- A pair, front and rear, squeezes a transformer's upper yoke, holds the coils down and lifts the whole 265 kg.
- Datum: middle of the yoke's underside; x right, y rearward, z up, in mm. The front one is described.
- Yoke: 485 x 85 high; its insulated face is at y = -63.2. A rod in a 10.5 sleeve crosses it at x = 0, z = 58; M12 bolts pass its ends at x = ±256, z = 42. Each pulls 10 kN.
- Coil blocks below: tops at z = -2, give or take 2. The clamp must follow them.
- M10 tie rods at x = ±308, y = -93.2 draw it down.
- Core's earth strip: M6 at x = -60, y = -93.2, on top.
- Lifting, roof off: four shackles with 22 mm pins, leaning up to 45°.
- Live bolts at y = -124 need 10 of air. Roof at z = 124; walls at x = ±339.7.
- 4,000 a year.

Coils vary in height, and the yoke can't move, as it sits on the core's legs. So the rod's hole is an upright slot, 11 x 15 mm, in which the clamp can shift 2 mm up or down. In a round hole the rod would stop it, and a short coil would stay loose. The end bolts pass outside the yoke and move with the clamp.

It is a channel of 4.76 mm S235, laser cut, bent and powder coated. Powder under the earth strip would leave the core unearthed, so a round of 25 mm on top, about the M6 hole, is masked before coating and stays bare. The strip, 20 mm wide, is bolted on before the core is dipped in varnish, which then seals the bare rim. The 48 mm flanges keep it straight between its joints and give the coil blocks and tie rods a seat, 12.8 mm short of the live bolts.

For lifting, the top flange ends 240 mm from the middle, and beyond it the web rises into ears 60 mm wide with 25 mm holes. They end 16 mm under the roof. If two ears carry everything at 45°, each takes 1,300 / cos 45° = 1,840 N, or 11 MPa across the 35 x 4.76 mm beside the hole. Slings that meet over the middle also pull each ear across its plate, by 1,300 x 66 / 307 = 280 N. At 88 mm above the lower flange, that bends a web of 60 x 4.76 mm (227 mm³) to 280 x 88 / 227 = 109 MPa, under half of the steel's 235. Slings leaning 45° straight across the plates would bring some 500 MPa and fold the ears, so it must be lifted from one hook over the middle. The designer of the case's label is asked to add this rule to its warnings.

The part in CadQuery (millimetres):

```python
"""Upper clamp. It slides on the yoke's rod in a slot. Its top flange stops short of the ends, where the web rises as two lifting ears."""

import cadquery as cq

LEG_W = 85
LAMINATE = 3.18  # 1/8 in glass polyester
PLATE, PLATE_R, PLATE_CORNER = 4.76, 6, 5  # 3/16 in: clamps, stands and brackets
CLEAR = {6: 6.6, 8: 9, 10: 11, 12: 13.5}  # holes for bolts
CLAMP_L, CLAMP_H, CLAMP_FLANGE = 660, LEG_W + LAMINATE, 48
CLAMP_GAUGE = 30  # from the back to the holes of the flanges
CLAMP_BOLT_X = 256
TIE_ROD_X = 308
YOKE_HOLE = 11
YOKE_ROD_RISE = 58  # from the window: behind the tip of the centre leg, where the flux is least
LIFT_HOLE, LIFT_EAR_W, LIFT_HOLE_Z = 25, 60, 80  # upright ears, for shackles up to 3/4 in and slings from one hook over the middle
LIFT_HOLE_X = (CLAMP_L - LIFT_EAR_W) / 2
LIFT_NOTCH_X, LIFT_NOTCH_Z = 240, 74  # the top flange ends here
EARTH_STRIP_X = -60  # a round of 25 about this hole is masked on top before powder coating, to earth the core
YOKE_GAP = 2  # over the upper blocks: the yoke seats on the legs, and the tie rods draw the clamps down to the coils
YOKE_SLOT_L = YOKE_HOLE + 2 * YOKE_GAP  # upright, in the upper clamps: they follow coils that are 2 short or tall


def clamp_channel(lower_holes, upper_holes):
    """A channel, open to -y; origin in the middle of the lower edge of its back. Holes of the flanges: (x, diameter)."""
    inside = (
        cq.Workplane("XY", origin=(0, -CLAMP_FLANGE, PLATE))
        .box(CLAMP_L, CLAMP_FLANGE - PLATE, CLAMP_H - 2 * PLATE, centered=(True, False, False))
        .edges("|X and >Y")
        .fillet(PLATE_R)
    )
    clamp = (
        cq.Workplane("XY", origin=(0, -CLAMP_FLANGE, 0))
        .box(CLAMP_L, CLAMP_FLANGE, CLAMP_H, centered=(True, False, False))
        .edges("|X and >Y")
        .fillet(PLATE_R + PLATE)
        .cut(inside)
        .edges("|Z")
        .edges("<Y")
        .fillet(PLATE_CORNER)
    )
    bolt_holes = (
        cq.Workplane("XZ")
        .center(0, CLAMP_H / 2)
        .rarray(2 * CLAMP_BOLT_X, 1, 2, 1)
        .circle(CLEAR[12] / 2)
        .extrude(PLATE)
    )
    clamp = clamp.cut(bolt_holes)
    for z, holes in ((0, lower_holes), (CLAMP_H - PLATE, upper_holes)):
        for x, d in holes:
            clamp = clamp.cut(
                cq.Workplane("XY", origin=(x, -CLAMP_GAUGE, z)).circle(d / 2).extrude(PLATE)
            )
    return clamp


def hole_pair(x, d):
    return [(-x, d), (x, d)]


TIE_ROD_HOLES = hole_pair(TIE_ROD_X, CLEAR[10])

channel = clamp_channel(TIE_ROD_HOLES, [(EARTH_STRIP_X, CLEAR[6])])

yoke_slot = (
    cq.Workplane("XZ")
    .center(0, YOKE_GAP + YOKE_ROD_RISE)
    .slot2D(YOKE_SLOT_L, YOKE_HOLE, 90)
    .extrude(PLATE)
)
notches = (
    cq.Workplane("XZ")
    .center(0, LIFT_NOTCH_Z + CLAMP_H / 2)
    .rarray(CLAMP_L, 1, 2, 1)
    .rect(CLAMP_L - 2 * LIFT_NOTCH_X, CLAMP_H)
    .extrude(CLAMP_FLANGE)
    .edges("|Y")
    .fillet(PLATE / 2)
)
ear_tops = (
    cq.Workplane("XZ")
    .center(0, LIFT_HOLE_Z)
    .rarray(2 * LIFT_HOLE_X, 1, 2, 1)
    .circle(LIFT_EAR_W / 2)
    .extrude(PLATE)
)
ear_roots = (
    cq.Workplane("XZ")
    .center(0, LIFT_HOLE_Z - LIFT_EAR_W / 4)
    .rarray(2 * LIFT_HOLE_X, 1, 2, 1)
    .rect(LIFT_EAR_W, LIFT_EAR_W / 2)
    .extrude(PLATE)
)
lift_holes = (
    cq.Workplane("XZ")
    .center(0, LIFT_HOLE_Z)
    .rarray(2 * LIFT_HOLE_X, 1, 2, 1)
    .circle(LIFT_HOLE / 2)
    .extrude(PLATE)
)

result = (
    channel.cut(yoke_slot)
    .cut(notches)
    .union(ear_roots)
    .union(ear_tops)
    .cut(lift_holes)
)
```
